To re-zero the last axis of a robot, a fitter turns the tool flange until a gauge key drops across two marks, one on the wrist and one on the flange. Both marks are the same part.

- Each sits on a flat about 30 mm wide, measured round the axis, with 20 mm of room along the axis.
- Two M4 threads in each flat, 13 mm apart across the axis; socket heads 7 mm in diameter.
- The two marks' centres are 38 mm apart along the axis.
- Gauge key 5 mm wide. It lies along the axis, midway between the screws, and must engage by about 2 mm.
- No load except the key; occasional knocks from tools.
- A damaged mark must be replaceable.
- 600 a year, two per robot.

A small flat block with two holes and a groove is quickest from sheet. I laser-cut it from 4.76 mm S355, mill the groove to 5 H9 and paint the block with the groove masked. Even 0.05 mm of paint on each wall would narrow the groove to 4.9 mm and keep the 5 mm key out. The bare groove gets a film of oil. As a separate steel piece it can be replaced after a knock, without touching the wrist or the flange.

The groove is 5 mm wide and 2 mm deep and runs right across the block, so the key can pass from one mark to the other. It leaves 2.76 mm of steel beneath.

The screw spacing just allows this. A head begins 6.5 − 3.5 = 3 mm from the middle, and the groove ends at 2.5 mm, so the key clears the heads by 0.5 mm. The block is 24 mm long, which leaves 2 mm beyond each head, and 13 mm wide. Both sizes fit the flat. The holes are 4.5 mm, and the small play lets the fitter line up the marks before tightening.

The model, in FreeCAD:

```python
"""Zero mark."""

import FreeCAD as App
import Part
from FreeCAD import Vector

CLEARANCE = {4: 4.5, 5: 5.5, 6: 6.6, 8: 9, 10: 11, 12: 13.5, 16: 17.5, 20: 22}
SHEET, SHEET_CORNER = 4.76, 4
MARK = (13, 24)
MARK_SCREWS = 13
MARK_GROOVE = (5, 2)  # at J6 = 0 a gauge key drops into the grooves of both marks


def mark_groove():
    length = MARK[0] + 2
    width, depth = MARK_GROOVE
    return Part.makeBox(length, width, depth, Vector(-length / 2, -width / 2, SHEET - depth))


plate = Part.makeBox(MARK[0], MARK[1], SHEET, Vector(-MARK[0] / 2, -MARK[1] / 2, 0))
corners = [e for e in plate.Edges if e.BoundBox.ZLength > SHEET / 2]
mark = plate.makeFillet(SHEET_CORNER, corners)

holes = [
    Part.makeCylinder(CLEARANCE[4] / 2, SHEET + 2, Vector(0, y, -1))
    for y in (-MARK_SCREWS / 2, MARK_SCREWS / 2)
]
groove = mark_groove()
mark = mark.cut(holes + [groove]).removeSplitter()

result = mark
Part.show(result)
```
